- Closes one end of a linear slide's hollow body. It keeps fingers off the pulley behind it and the mounting nuts in their base slot.
- The body's end face is 40 mm wide and 48 mm high. From the middle of its bottom edge, four M3 threads lie 15 mm to either side, at heights of 5 and 31 mm, each 8 mm deep.
- At one end the motor's plate lies flat on the body's side and stands 4.5 mm past the end face, along nearly the whole height of the cover's edge.
- Hands and cables pass close to the ends, so nothing may stand out past the cover's face, and the cover may add at most 5 mm.
- It carries no working load, only knocks in handling. Customers take it off to add nuts.
- Dry indoor use.
- 1,600 a year.

A flat cover with four holes is a laser job: no tool to pay for, and outline and holes come from one cut. 5052 sheet is light and doesn't rust.

The outline follows the body's 40 × 48 mm face, 0.5 mm in from each side, with 0.5 mm corners. Flush screws call for countersinks, which are added in a jig. A 6.9 mm sink over a 3.4 mm hole is 1.75 mm deep. In 4.8 mm sheet that leaves 3.05 mm under the head; 2 mm sheet would leave only 0.25 mm. The sinks end 1.05 mm from the side edges and 1.55 mm from the bottom edge.

An M3 × 12 screw then reaches 7.2 mm into the 8 mm thread. The plate is the same for both ends.

The motor end sets the width. The edge of a 40 mm cover would lie exactly against the motor's plate, and a cover or body a tenth of a millimetre off size could foul there and push the screws off centre. At 39 mm the cover has 0.5 mm a side.

That end sets the thickness too: the motor's plate stands 4.5 mm past the end face, so it would stand 1.5 mm past the face of a 3 mm cover, where hands and cables could catch on it. The sheet is therefore 4.8 mm (3/16 inch), which is more than the 4.5 mm and within the 5 mm allowed.

The part in build123d (millimetres):

```python
"""End plate."""

from build123d import *

M3_CLEAR = 3.4
M3_SINK = 6.9
EDGE_R = 0.5
BODY_W = 40
SIDE_GAP = 0.5  # each side, to clear the motor's plate
BODY_H = 48
PORT_Y, PORT_ZS = 15, (5, 31)
END_T = 4.8  # the motor's plate stands 4.5 past the end face
PORTS = [(y, z) for y in (-PORT_Y, PORT_Y) for z in PORT_ZS]

with BuildPart() as plate:
    with BuildSketch():
        RectangleRounded(BODY_W - 2 * SIDE_GAP, BODY_H, EDGE_R, align=(Align.CENTER, Align.MIN))
    extrude(amount=END_T)
    with Locations(*[(y, z, END_T) for y, z in PORTS]):
        CounterSinkHole(M3_CLEAR / 2, M3_SINK / 2, counter_sink_angle=90)

result = plate.part
```
